- Closes the top of a sprung wheel module on a 2,000 kg vehicle and carries one corner of its deck. 200 a year.
- Datum: x from the module's middle, z outward from its inner face, y up from the housing's top.
- Housing below: 280 x 80 mm, with M8 threads at x, z = (±51, 10), (±84, 10), (±84, 66) and 8 mm dowels at (±104, 16), standing 12 mm proud.
- Two springs, 40 mm across, at (±49, 47), pass through under 40.5 mm seats. They must come out from above.
- Their covers are 54 mm discs, 6 mm thick, with ears of 10 mm radius, blended into the disc with a 12 mm radius, and M6 screws 28 mm to each side in x. Their undersides lie at y = 14, and the deck lies over them.
- Bump pads, 20 mm across, strike the underside at (±13, 42).
- A sheet guard is held on the outer side by M5 at x = 0 and ±131, y = 10.
- Loads: 4.9 kN down from the deck, held by M8 screws; up to 4.2 kN up on each cover.

The covers set the height. Their undersides are at 14 mm and they are 6 mm thick, so a 20 mm block lets them lie flush and the deck rests on one plane.

I mill it from 6061-T6 and anodise it. The recesses follow the covers with 0.3 mm of play. The spring bores are 41 mm and go right through, so a spring lifts out with the block still screwed down. Each cover pulls on two M6 screws with 4.2 / 2 = 2.1 kN, and their holes are tapped through the 14 mm under the recess.

The six M8 heads sink 8.5 mm, clear of the deck. Eight M8 deck holes, threaded through the full 20 mm, stand in a row of three near each end and a pair in the middle. The dowel holes are reamed to 8.1 mm, so the block slips on to pins that are tight in the housing.

A web 57 mm wide between the spring bores takes the blows of the bump pads. The covers' inner M6 holes pass through it.

The part in CadQuery (millimetres):

```python
"""Top block. Here y is measured from the wheel's axis: the housing's top, y = 0 in the brief, is at HIGH = 126."""

import cadquery as cq

LEAD = 0.5  # lead-in chamfer of bores and dowel holes
PITCH = {5: 0.8, 6: 1, 8: 1.25, 10: 1.5}
TAP_DRILL = {5: 4.2, 6: 5, 8: 6.8, 10: 8.5}
CLEARANCE = {5: 5.5, 6: 6.6, 8: 9, 10: 11}
COUNTERBORE = {5: 9.5, 6: 11, 8: 14.5, 10: 17.5}
RUN_OUT = 2  # pitches of core hole under a blind thread
DOWEL_REAM, DOWEL_DRILL, DOWEL_CORE = 12.5, 14, 7.8  # reamed depth; depth and size of the drilled hole
DOWEL_SLIP = 8.1  # the dowels are tight in the housing; this block slips on to them
MODULE_L, MODULE_T = 280, 80
HIGH = 126
BLOCK_T, BLOCK_EDGE = 20, 1
TOP = HIGH + BLOCK_T
TOP_SCREWS = [(s * x, z) for s in (-1, 1) for x, z in ((51, 10), (84, 10), (84, 66))]  # x, z
TOP_SCREW_SINK = 8.5
TOP_DOWELS = [(-104, 16), (104, 16)]
DECK_HOLES = [(x, z) for x in (-122, 122) for z in (16, 40, 64)] + [(0, 16), (0, 64)]  # M8
OUTER_X, OUTER_THREAD = 131, 7.5
OUTER_TOP_SCREWS = [(x, HIGH + BLOCK_T / 2) for x in (-OUTER_X, 0, OUTER_X)]
SPRINGS = [(-49, 47), (49, 47)]  # x, z
SPRING_POCKET = 41
COVER_D, COVER_T, COVER_EAR, COVER_EAR_R, COVER_BLEND, COVER_PLAY = 54, 6, 28, 10, 12, 0.3
COVER_SCREWS = [(x + s * COVER_EAR, z) for x, z in SPRINGS for s in (-1, 1)]


def level(y):
    """A workplane at height y of the module that looks down: its x and y are the module's x and z."""
    return cq.Workplane("XZ", origin=(0, y, 0))


def drilled(plane, spots, d, depth):
    """Cylinders at the spots; a positive depth runs along the plane's normal."""
    return plane.pushPoints(spots).circle(d / 2).extrude(depth)


def rims(part, d):
    return part.edges("%CIRCLE").filter(lambda edge: abs(2 * edge.radius() - d) < 0.01)


def cover(grow=0.0):
    ears = level(0).pushPoints([(-COVER_EAR, 0), (COVER_EAR, 0)]).circle(COVER_EAR_R + grow).extrude(COVER_T)
    return (
        level(0)
        .circle(COVER_D / 2 + grow)
        .extrude(COVER_T)
        .union(ears)
        .edges("|Y")
        .filter(lambda edge: abs(edge.Center().z) > 1)
        .fillet(COVER_BLEND - grow)
    )


block = (
    level(TOP)
    .center(0, MODULE_T / 2)
    .rect(MODULE_L, MODULE_T)
    .extrude(BLOCK_T)
    .faces(">Y")
    .edges()
    .chamfer(BLOCK_EDGE)
)

recess = cover(COVER_PLAY)
for x, z in SPRINGS:  # the covers lie flush
    block = block.cut(recess.translate((x, TOP, z)))
block = block.cut(drilled(level(TOP), SPRINGS, SPRING_POCKET, BLOCK_T))
block = rims(block, SPRING_POCKET).edges(">Y").chamfer(LEAD)

block = block.cut(drilled(level(TOP), COVER_SCREWS, 6, BLOCK_T))
block = block.cut(drilled(level(TOP), DECK_HOLES, 8, BLOCK_T))
block = block.cut(drilled(level(TOP), TOP_SCREWS, COUNTERBORE[8], TOP_SCREW_SINK))
block = block.cut(drilled(level(TOP), TOP_SCREWS, CLEARANCE[8], BLOCK_T))

front = cq.Workplane("XY", origin=(0, 0, MODULE_T))
block = block.cut(drilled(front, OUTER_TOP_SCREWS, 5, -OUTER_THREAD))
block = block.cut(drilled(front, OUTER_TOP_SCREWS, TAP_DRILL[5], -(OUTER_THREAD + RUN_OUT * PITCH[5])))

block = block.cut(drilled(level(HIGH), TOP_DOWELS, DOWEL_SLIP, -DOWEL_REAM))
block = block.cut(drilled(level(HIGH), TOP_DOWELS, DOWEL_CORE, -DOWEL_DRILL))
block = rims(block, DOWEL_SLIP).edges("<Y").chamfer(LEAD)

result = block
```
